A robot's hub-motor wheel is closed on the side towards the robot by this cover, which turns with the rim and carries one of its two bearings. Distances run from the rim's mid-plane towards the robot, in mm.

- Rim: face at 16, bore 104, six M4 threads on a 117 circle.
- Tyre: ends at 22; its inner edge is 130.4 across.
- Bearing 6002, 32 outside, from 7 to 16. The outer ring turns with the cover and must sit tight.
- Shaft seal, 26 outside, from 17 to 22.
- Encoder ring, bore 42, from 9 to 14, bonded on and true to the bearing.
- The motor's stator stands still: its coils reach to 13, from 66 to 90 across, and its web inside them to 4.
- The wheel's carrier stands still from 28 on; its screw heads and the spring on it reach out to 25.
- Load: 220 N radially at the bearing.
- Wet floors; 1,000 a year.

Bearing, seal, encoder ring and rim must all run on one axis. So the cover is turned from 6061, with spigot, bearing seat and seal seat cut in one chucking.

A flange 130 mm across and 6 mm thick fills the tyre's edge and ends flush with the tyre, 6 mm clear of the carrier and 3 mm clear of its screw heads and spring. Its 104 mm spigot is 2 mm long and centres it in the rim. The six screws are countersunk, so nothing stands out towards the carrier.

The bearing sits in a 42 mm boss that reaches into the motor. This keeps the wheel narrow, and the boss's outside is the seat for the encoder ring. The bearing's seat is 31.98 mm, a tight fit for the ring that turns. The bearing goes in from the motor side, up to the step where the bore narrows to 26 mm for the seal.

The parts are anodised, except on the seats.

The model, in CadQuery:

```python
"""Wheel cover."""

import cadquery as cq

CLEAR = {3: 3.4, 4: 4.5, 5: 5.5, 6: 6.6, 8: 9.2, 10: 10.5}
WHEEL_W = 44
HUB_W = 32
HUB_SCREW_R = 58.5
HUB_SCREWS = 6
HUB_LIP_D = 104
COVER_D = 130
COVER_PILOT = 2
BOSS_D = 42
SEAL_D = 26
BEARING_D = 32
BEARING_W = 9
BOSS_Z = 7

PILOT_Z = HUB_W / 2 - COVER_PILOT


def cover_flange(bore):
    """A cover's pilot for that bore of the rim, and its flange."""
    r = bore / 2 - 0.02
    return [(r - 0.5, PILOT_Z), (r, PILOT_Z + 0.5), (r, HUB_W / 2), (COVER_D / 2, HUB_W / 2), (COVER_D / 2, WHEEL_W / 2 - 0.5), (COVER_D / 2 - 0.5, WHEEL_W / 2)]


WHEEL_COVER_OUTSIDE = [(BOSS_D / 2 - 0.5, BOSS_Z), (BOSS_D / 2, BOSS_Z + 0.5), (BOSS_D / 2, PILOT_Z), *cover_flange(HUB_LIP_D)]
HOUSING_R = BEARING_D / 2 - 0.01
WHEEL_COVER_INSIDE = [(SEAL_D / 2 + 0.5, WHEEL_W / 2), (SEAL_D / 2, WHEEL_W / 2 - 0.5), (SEAL_D / 2, BOSS_Z + BEARING_W), (HOUSING_R, BOSS_Z + BEARING_W),
                      (HOUSING_R, BOSS_Z + 0.5), (HOUSING_R + 0.5, BOSS_Z)]

cover = (
    cq.Workplane("XZ")
    .polyline(WHEEL_COVER_OUTSIDE + WHEEL_COVER_INSIDE)
    .close()
    .revolve(360, (0, 0), (0, 1))
    .copyWorkplane(cq.Workplane("XY", origin=(0, 0, WHEEL_W / 2)))
    .polarArray(HUB_SCREW_R, 0, 360, HUB_SCREWS)
    .cskHole(CLEAR[4], 2 * 4.55, 90, depth=WHEEL_W / 2 - HUB_W / 2 + 0.1)
)

result = cover
```
